A robot's gripper takes lying water bottles by the bottom with a 152 mm suction pad. We need the arm that holds this pad out from the gripper's body and brings it the vacuum.

The body's wall is 8 mm thick; measure from its outer face. It has a 21 mm hole with four M5 threads around it on a 42 mm circle. The robot's own hose swings past outside, so nothing wider than the hole may sit there near the wall. The pad weighs 0.46 kg, seats 118 mm out and has an M12 nipple, 13 mm long. A hose fitting with an M5 thread, 4 mm long, comes from inside the body.

The empty bottle weighs 0.7 kg, with its centre some 200 mm beyond the pad. Count on twice its weight in motion. Wet surroundings, 1,500 a year.

With the outside kept clear for the hose, the flange goes inside the body and the stem reaches out through the hole. Flange and stem are round, so the piece is turned from 6061-T6, light at the end of the arm, and anodised against water.

The flange is 54 mm across and 5 mm thick. Four 5.5 mm holes take screws from inside the body into its threads. The 20 mm stem passes the 21 mm hole and ends 118 mm out.

Bottle and pad bend it at the wall with about 3 Nm, 6 Nm in motion. The bored section has 750 mm³, so that is 8 MPa; stiffness is ample too.

The stem is its own vacuum pipe. A 9 mm bore runs back from the pad's end and meets an M5 thread from the flange side. The M12 thread is 16 mm deep for the 13 mm nipple, and leaves 4 mm of wall around it.

The part in CadQuery (millimetres):

```python
"""Pad stem."""

import math
import cadquery as cq

GRIPPER_WALL = 8
PAD_STEM_LONG = 118
PAD_STEM_BACK = -GRIPPER_WALL - 5  # its flange lies inside the body, so that the robot's hose has room outside
EDGE = 0.5
M5, M5_DEPTH = 5, 22
M12, M12_PITCH, M12_DEPTH = 12, 1.75, 16
BORE_D = 9


def drill(d, depth):
    """A drilled hole with a 140 degree tip, down from the end of the stem."""
    end = PAD_STEM_LONG - depth
    tip = d / 2 * math.tan(math.radians(20))
    return (
        cq.Workplane("XZ")
        .polyline([(0, PAD_STEM_LONG), (d / 2, PAD_STEM_LONG), (d / 2, end), (0, end - tip)])
        .close()
        .revolve(360, (0, 0), (0, 1))
    )


flange = (
    cq.Workplane("XY", origin=(0, 0, PAD_STEM_BACK))
    .circle(54 / 2)
    .extrude(-GRIPPER_WALL - PAD_STEM_BACK)
    .faces("<Z or >Z")
    .edges()
    .chamfer(EDGE)
)
stem = (
    cq.Workplane("XY", origin=(0, 0, -GRIPPER_WALL))
    .circle(20 / 2)
    .extrude(PAD_STEM_LONG + GRIPPER_WALL)
    .faces(">Z")
    .edges()
    .chamfer(EDGE)
)

result = (
    flange.union(stem)
    .cut(cq.Workplane("XY", origin=(0, 0, PAD_STEM_BACK)).circle(M5 / 2).extrude(M5_DEPTH))
    .cut(cq.Workplane("XY", origin=(0, 0, PAD_STEM_LONG)).circle(M12 / 2).extrude(-M12_DEPTH))
    .cut(drill(M12 - M12_PITCH, M12_DEPTH + 3 * M12_PITCH))
    .cut(drill(BORE_D, PAD_STEM_LONG))
    .cut(
        cq.Workplane("XY", origin=(0, 0, PAD_STEM_BACK))
        .polarArray(42 / 2, 45, 360, 4)
        .circle(5.5 / 2)
        .extrude(-GRIPPER_WALL - PAD_STEM_BACK)
    )
)
```
